Toy rules ask that a child can't reach the cells without a tool, and that the screw stays with the door. This is that door; we need 100,000 a year.

Coordinates start at the middle of the box's lower edge, toy's side: y up, z outward.

The cell bay's rim is at z 15.8, 49 wide, from y 0 to 58.6, with walls 1.2 thick, and the cells come up to z 15.65. At the top a fixed cover begins at y 58.1, with its inner face at z 15.8. Below it the bay's end wall has a notch, 18.6 wide, from z 14.4 outward. Under the box, at x 0, y −3.7, stands a boss with its top at z 13.5 and a 1.7 mm pilot hole. The cradle round it leaves x ±4.1 free.

Use the 2.2 x 9.5 screw (head 4.2) and the nylon retaining washer, 4 x 0.4 mm. The lid's foot can swing outward as the screw comes out; the lid can then leave downward, then outward.

One screw is enough if the far end holds itself. So the lid has a tongue at its top, 18 mm wide, that slips through the notch and 2.5 mm under the fixed cover, and the screw sits at the bottom.

The plate is 1.2 mm thick and clears the cells by 0.15 mm. Two lips inside the side walls keep it from shifting sideways.

At the screw the lid grows an ear, 7 mm across, that reaches down to the boss at z 13.5. The head sinks in from outside and bears on a 1.2 mm web. Below the web is a pocket for the washer, 0.4 deep. The washer grips the thread there, so the screw stays with the lid when it is out of the boss. About 7.9 mm of thread is left for the boss. As it backs out, the screw lifts the lid's foot by as much, and the lid tilts by about 7° on its tongue. The lid must be left free to rise: if it is held down, the screw climbs out of the washer.

Moulded ABS suits the volume and takes the small steps of tongue and ear without slides.

The model, in CadQuery:

```python
"""Battery lid."""

from math import radians, tan
import cadquery as cq

THIN = 1.2  # small mouldings
RIB = 1.0
BOX_W = 49
BOX_D = 15.8
CELL_Y = 29.3
BAY_Y = 2 * CELL_Y - THIN
TONGUE_W, TONGUE_L = 18, 2.6
LID_Y = BAY_Y + THIN / 2
SCREW_HEAD_D = 4.2
CLEAR_D = 2.4
LID_SCREW_Y = -3.7
LID_SCREW_Z = 15.1
KEEPER = (1.8, 4, 0.4)  # washer that keeps the lid's screw captive: bore, outside, thickness
BOSS_D = 7


def lean(height, angle):
    return height * tan(radians(angle))


def block(x, y, z, draft=0):
    """A box over three ranges that narrows toward the second z."""
    plane = cq.Plane(
        origin=((x[0] + x[1]) / 2, (y[0] + y[1]) / 2, z[0]),
        xDir=(1, 0, 0),
        normal=(0, 0, z[1] - z[0]),
    )
    return cq.Workplane(plane).rect(x[1] - x[0], y[1] - y[0]).extrude(abs(z[1] - z[0]), taper=draft)


def turned(points, x=0, y=0):
    """An outline (r, z) turned about an upright axis."""
    return cq.Workplane("XZ", origin=(x, y, 0)).polyline(points).close().revolve(360, (0, 0, 0), (0, 1, 0))


def box_plate(y0, y1, z0, z1, draft=0, rounded=1.5):
    """A plate as wide as the box, with its two corners at y0 rounded."""
    profile = cq.Sketch().rect(BOX_W, y1 - y0).vertices("<Y").fillet(rounded)
    return cq.Workplane("XY", origin=(0, (y0 + y1) / 2, z0)).placeSketch(profile).extrude(z1 - z0, taper=draft)


def make_battery_lid():
    seat, top = LID_SCREW_Z - THIN - KEEPER[2], BOX_D + THIN
    lid = box_plate(0, LID_Y - 0.1, BOX_D, top, 3)

    # tongue
    tongue_x = (-TONGUE_W / 2, TONGUE_W / 2)
    lid = lid.union(block(tongue_x, (LID_Y - 2, LID_Y - 0.2), (BOX_D - 0.1, BOX_D + 0.1)))
    lid = lid.union(block(tongue_x, (LID_Y - 2, LID_Y + TONGUE_L), (BOX_D - 0.05, BOX_D - THIN), 3))

    # lips
    x = BOX_W / 2 - THIN - 0.1
    lip = block((x - RIB, x), (THIN + TONGUE_L + 1, BAY_Y - 1), (BOX_D, BOX_D - 1.2), 2)
    lid = lid.union(lip).union(lip.mirror("YZ"))

    # screw boss
    boss = turned(
        [(0, seat), (BOSS_D / 2 - 0.05, seat), (BOSS_D / 2, BOX_D), (BOSS_D / 2 - 0.05, top), (0, top)],
        0,
        LID_SCREW_Y,
    )
    lid = lid.union(boss)
    lid = lid.union(block((-BOSS_D / 2 + 0.5, BOSS_D / 2 - 0.5), (LID_SCREW_Y, 1), (BOX_D, top), 3))

    # keeper recess, clearance hole and screw head recess
    keeper_r = (KEEPER[1] + 0.2) / 2
    head_r = (SCREW_HEAD_D + 0.7) / 2
    bore = turned(
        [
            (0, seat),
            (keeper_r, seat),
            (keeper_r, seat + KEEPER[2]),
            (CLEAR_D / 2, seat + KEEPER[2]),
            (CLEAR_D / 2, LID_SCREW_Z),
            (head_r - lean(top - LID_SCREW_Z, 2), LID_SCREW_Z),
            (head_r, top),
            (0, top),
        ],
        0,
        LID_SCREW_Y,
    )
    return lid.cut(bore)


result = make_battery_lid()
```
